A spring balancer's rod ends in this eye, which hangs on a fixed stud of the robot's turret and rocks on it under a pull of 5.7 to 20 kN. Along the stud from its collar, a 65 mm lip seal lies in the first 13 mm, two taper bearings follow with outer rings of 68 mm diameter, at 20 to 34.5 and 42.5 to 57 mm, and the stud with its nut ends at 74 mm, where dust must be shut out by a round cover of 100 mm, with four M6 screws on an 85 mm circle. The rod's centreline crosses the stud squarely at 42.5 mm; its M24 thread ends 56 mm from the stud's axis, with a jam nut at 92 mm. Output is 200 a year.

I cast it in ductile iron: a short barrel with a tapered neck, which would waste much of a solid block. Only the barrel's ends, its bore, the neck's face and the threads are machined.

The barrel is 102 mm across and 77 mm long. It starts 4 mm from the collar and covers the stud's end. The 68 mm bore comes in from the cover's side and stops at a shoulder, 16 mm from the other end, against which the bearings sit; a 65 mm bore beyond it takes the seal. Some 17 mm of iron remains around the bearings. Four M6 threads hold the cover.

The neck tapers to 52 mm at the jam nut's face. Its M24 thread is 38 mm deep, for 36 mm of rod, and the drill stops about 7 mm short of the bearing bore. Around the thread the pull gives 20,000 / 1,670 = 12 MPa, low enough for a load that changes with every pick.

CAD program (FreeCAD, mm):

```python
"""Balancer eye. Its origin is where the rod's centreline crosses the stud's axis: the stud's collar lies at z = 42.5, the cover toward -z and the rod toward -x."""

import math
import FreeCAD as App
import Part
from FreeCAD import Vector

DRAFT = 1.5
LEAD_IN = 1  # chamfer at the mouth of each seat
TIGHT = 0.02
PITCH = {6: 1, 24: 3}
TAP_DRILL = {6: 5, 24: 21}
CARBIDE_TIP = 140


def polar(r, angle):
    return r * math.cos(math.radians(angle)), r * math.sin(math.radians(angle))


def pos(x, y, z):
    return App.Placement(Vector(x, y, z), App.Rotation())


FLIP = App.Placement(Vector(0, 0, 0), App.Rotation(Vector(1, 0, 0), 180))
BACK = App.Placement(Vector(0, 0, 0), App.Rotation(Vector(0, 1, 0), -90))


def circle_of(at, pcd, count, first=0.0):
    return [at * pos(*polar(pcd / 2, first + 360 * k / count), 0) for k in range(count)]


def turned(profile):
    """A solid of revolution about z from (diameter, z) corners."""
    points = [Vector(d / 2, 0, z) for d, z in profile]
    face = Part.Face(Part.makePolygon(points + points[:1]))
    return face.revolve(Vector(0, 0, 0), Vector(0, 0, 1), 360)


def tapped(at, d, depth):
    """Cutter for a blind tapped hole; at is its mouth, with z pointing out."""
    core = TAP_DRILL[d]
    drilled = depth + 3 * PITCH[d]  # depth of the drill's full diameter
    tip = core / 2 / math.tan(math.radians(CARBIDE_TIP / 2))
    cutter = turned([(0, 1), (d, 1), (d, -depth), (core, -depth), (core, -drilled), (0, -drilled - tip)])
    return cutter.transformed(at.toMatrix())


def bore(at, d, depth):
    """Cutter for a seat's bore with its lead-in; at is its mouth, with z pointing out."""
    cutter = turned([(0, 1), (d + 2 * (LEAD_IN + 1), 1), (d, -LEAD_IN), (d, -depth), (0, -depth)])
    return cutter.transformed(at.toMatrix())


B32008 = (40, 68, 19, 14.5, 6.6, 20)
EYE_D = 102
EYE_L = 77
EYE_SHOULDER = 16
EYE_STEPS = ((B32008[1] - TIGHT, EYE_L - EYE_SHOULDER), (65, EYE_L))
LINK_CAP_SCREWS = (85, 4, 30)

EYE_NECK = 92
ROD_EYE_AT = FLIP * pos(0, 0, -EYE_L / 2)
COVER_END = ROD_EYE_AT * pos(0, 0, EYE_L)
NECK_END = pos(-EYE_NECK, 0, 0) * BACK


def balancer_eye_casting():
    middle_d = EYE_D + EYE_L * math.tan(math.radians(DRAFT))
    eye = turned([(0, -EYE_L / 2), (EYE_D, -EYE_L / 2), (middle_d, 0), (EYE_D, EYE_L / 2), (0, EYE_L / 2)])
    neck = turned([(0, 20), (68, 20), (52, EYE_NECK), (0, EYE_NECK)]).transformed(BACK.toMatrix())
    return eye.fuse(neck).removeSplitter()


eye = balancer_eye_casting()
eye = eye.cut(bore(COVER_END, *EYE_STEPS[0]))
eye = eye.cut(bore(ROD_EYE_AT * FLIP, EYE_STEPS[1][0], EYE_SHOULDER))

holes = [tapped(at, 6, 15) for at in circle_of(COVER_END, *LINK_CAP_SCREWS)]
holes.append(tapped(NECK_END, 24, 38))
for hole in holes:
    eye = eye.cut(hole)

result = eye.removeSplitter()
Part.show(result)
```
